We need the gear that drives a gantry carriage along its rack. The rack is module 3, 20° pressure angle, hardened, 29 mm wide. Top speed is 1.4 m/s, and the gearbox output may turn at 300 rpm at most. Force at the rack is 1,910 N rated and 3,820 N at peak, in both directions, two shifts a day in wood dust, with a felt wheel oiling the rack.

Measure from the 40 mm shoulder on the output shaft. The shaft is 32 mm in diameter and ends at 57 mm, with an M8 thread in its end and a 10 x 8 x 50 key that stands 3 mm proud. The rack lies between 30 and 59 mm, and the beam's face is at 69. Between them is the rack's pad, with its face at 59 mm and its edge at the rack's pitch line, so the gear's tips run past it. A screwed washer on the shaft's end clamps the gear against the shoulder. Shaft-to-rack distance can be set. 60 a year.

Speed sets the tooth count: 1.4 m/s at 300 rpm needs 280 mm a turn, and 30 teeth of module 3 give 283 mm, so the shaft turns at 297 rpm. The pitch diameter is 90 mm and the tip 96.

The teeth are 34 mm wide and lie from 24 to 58 mm, which covers 28 of the rack's 29 mm and leaves 1 mm to the pad. A 52 mm hub fills the room back to the shoulder. Overall length is 58 mm, 1 mm more than the shaft, so the washer clamps the gear and not the shaft's end.

Peak torque is 3,820 × 0.045 = 172 N m. That puts 10.7 kN on the key's 40 × 3 mm flank, or 90 MPa, and 6.7 mm of hub remains over the keyway. The load reverses against a hardened rack, so I choose 16MnCr5: turned, broached, hobbed, case-hardened and ground. The teeth are 0.2 mm thin for backlash.

The model, in build123d:

```python
"""X pinion. z = 0 is the toothed end, 58 mm from the shaft's shoulder; +z points back to the shoulder."""

import math
from typing import NamedTuple
from build123d import *

MODULE, PRESSURE_ANGLE, BACKLASH = 3, 20, 0.2
TOOTH_PITCH = math.pi * MODULE
X_TEETH = 30
PINION_W, PINION_L, PINION_HUB = 34, 58, 52
KEY = (10, 8, 50)
KEYWAY_TO = 19.3
GEAR_SHAFT = 32
LEAD_IN = 0.5
UP = (0, 0, 1)
DOWN = (0, 0, -1)
ON_FLOOR = (Align.CENTER, Align.CENTER, Align.MIN)
HANGING = (Align.CENTER, Align.CENTER, Align.MAX)


class Holes(NamedTuple):
    """Like holes that enter at points and run along one way. A pitch taps them, a seat counterbores them, sink countersinks them."""
    d: float
    depth: float
    points: list
    along: tuple = DOWN
    blind: bool = False
    pitch: float = 0
    seat: tuple = ()
    sink: float = 0
    reamed: bool = False

    @property
    def drill_d(self):
        return round(self.d - (self.pitch or 0.2 * self.reamed), 1)

    @property
    def drill_depth(self):
        return self.depth + 3 * self.pitch * self.blind


def reamed(d, depth, points, along=DOWN, blind=False):
    return Holes(d, depth, points, along, blind, sink=d + 2 * LEAD_IN, reamed=True)


def cut_holes(*sets):
    """Cuts the holes in the part that is being built."""
    for h in sets:
        mouths = [Plane(p, z_dir=-Vector(h.along)) for p in h.points]
        with Locations(*mouths):
            Cylinder(h.d / 2, h.depth, align=HANGING, mode=Mode.SUBTRACT)
            if h.blind and h.pitch:
                Cylinder(h.drill_d / 2, h.drill_depth, align=HANGING, mode=Mode.SUBTRACT)
            if h.seat:
                Cylinder(h.seat[0] / 2, h.seat[1], align=HANGING, mode=Mode.SUBTRACT)
            if h.sink:
                Cone(1, h.sink / 2, h.sink / 2 - 1, align=HANGING, mode=Mode.SUBTRACT)
        if h.blind:
            with Locations(*[m.offset(-h.drill_depth) for m in mouths]):
                Cone(0, h.drill_d / 2, 0.3 * h.drill_d, align=HANGING, mode=Mode.SUBTRACT)


def boss(d, z0, z1, mode=Mode.ADD):
    """A round step on the z axis of the part that is being built."""
    with Locations((0, 0, min(z0, z1))):
        Cylinder(d / 2, abs(z1 - z0), align=ON_FLOOR, mode=mode)


def gear_outline(teeth, shift=0):
    """An involute spur gear with a tooth on +x."""
    pitch_r = MODULE * teeth / 2
    base_r, root_r, tip_r = pitch_r * math.cos(math.radians(PRESSURE_ANGLE)), pitch_r + (shift - 1.25) * MODULE, pitch_r + (shift + 1) * MODULE
    thickness = TOOTH_PITCH / 2 + 2 * shift * MODULE * math.tan(math.radians(PRESSURE_ANGLE)) - BACKLASH

    def involute(r):
        angle = math.acos(min(base_r / r, 1))
        return math.tan(angle) - angle

    def flank(r, side):
        angle = thickness / (2 * pitch_r) + involute(pitch_r) - involute(r)
        return r * math.cos(angle), side * r * math.sin(angle)

    radii = [base_r + (tip_r - base_r) * (k / 6) ** 1.5 for k in range(7)]
    with BuildSketch(mode=Mode.PRIVATE) as tooth:
        with BuildLine():
            for side in (-1, 1):
                Polyline((root_r - 2, 0), flank(root_r - 1, side), flank(base_r, side))
                Spline(*[flank(r, side) for r in radii])
            ThreePointArc(flank(tip_r, -1), (tip_r, 0), flank(tip_r, 1))
        make_face()
    with BuildSketch(mode=Mode.PRIVATE) as gear:
        Circle(root_r)
        with PolarLocations(0, teeth):
            add(tooth.sketch)
    return gear.sketch


teeth = X_TEETH
shift = 0

with BuildPart() as pinion:
    extrude(gear_outline(teeth, shift), amount=PINION_W, dir=UP)
    boss(PINION_HUB, PINION_W, PINION_L)
    chamfer(pinion.edges().group_by(Axis.Z)[-1], 1)
    cut_holes(reamed(GEAR_SHAFT, PINION_L, [(0, 0, PINION_L)]))
    Box(KEYWAY_TO, KEY[0], PINION_L, align=(Align.MIN, Align.CENTER, Align.MIN), mode=Mode.SUBTRACT)

result = pinion.part
```
